This is the engine-side half of a small two-stroke's muffler, forming its first chamber. It is clamped, over a 0.5 mm aluminium gasket, to the cylinder's 14 × 37 mm exhaust face, which has a 9 × 14 mm port and M5 screws 13.5 mm either side of its centre along the long side. Tubes of 8 mm outside diameter stand on its inner face round those screws. A flat partition, 15 mm from the face that is clamped, is welded to its rim. The chamber should hold at least 25 cc and clear a fan tray 37 mm above the port's centre. The metal reaches 300 °C and shakes with the engine; 30,000 are made a year.

A closed, gas-tight chamber with one open side is a drawn cup. DC01 sheet of 0.8 mm draws and welds well, and heat-resistant paint protects it from rust.

The cup measures 52 × 50 mm and is 15 mm deep, which gives about 32 cc round the tubes. Corners of 12 mm and a 4 mm radius at the floor let the sheet flow without tearing. The floor stays flat over 44 × 42 mm, so it seats on the whole exhaust face.

A 5.5 mm flange runs round the rim. After its bend, about 3 mm lies flat on the partition for the weld, and the overall size is 63 × 61 mm, which stays 6.5 mm below the fan tray. The port and the two 5.5 mm screw holes are pierced after drawing, which would otherwise pull them out of shape.

The model, in CadQuery:

```python
"""Inner muffler shell. The origin is the port's centre on the clamped face; Y points up to the fan tray, Z into the chamber."""

import cadquery as cq

CLEAR = 5.5
PORT_SCREWS = [(0, 13.5), (0, -13.5)]
PORT = (9, 14, 3)  # length, width, corner radius
MUFFLER, MUFFLER_T, MUFFLER_H, MUFFLER_LIP = (52, 50, 12), 0.8, 15, 5.5


def pad(size, z0, z1, inset=0.0):
    """Extrudes a rounded rectangle from z0 to z1, drawn in by inset."""
    length, width, r = size
    return (
        cq.Workplane("XY", origin=(0, 0, z0))
        .rect(length - 2 * inset, width - 2 * inset)
        .extrude(z1 - z0)
        .edges("|Z")
        .fillet(r - inset)
    )


def muffler_form(inset, top):
    """The drawn cup, bottom on z = 0, with its flange; inset: 0 for the outer skin, the thickness for the inner."""
    length, width, _ = MUFFLER
    z = MUFFLER_H - MUFFLER_T + inset
    cup = pad(MUFFLER, inset, MUFFLER_H, inset).faces("<Z").edges().fillet(4 - inset)
    flange = pad(MUFFLER, z, top, -MUFFLER_LIP - 10 * (top > MUFFLER_H))
    # The bend where the cup's wall meets the flange
    bend = cq.selectors.BoxSelector(
        (-length / 2 - 1, -width / 2 - 1, z - 0.1),
        (length / 2 + 1, width / 2 + 1, z + 0.1),
        boundingbox=True,
    )
    return cup.union(flange).edges(bend).fillet(2.4 + inset)


screw_holes = cq.Workplane("XY").pushPoints(PORT_SCREWS).circle(CLEAR / 2).extrude(MUFFLER_T)

result = (
    muffler_form(0, MUFFLER_H)
    .cut(muffler_form(MUFFLER_T, MUFFLER_H + 5))
    .cut(screw_holes)
    .cut(pad(PORT, 0, MUFFLER_T))
)
```
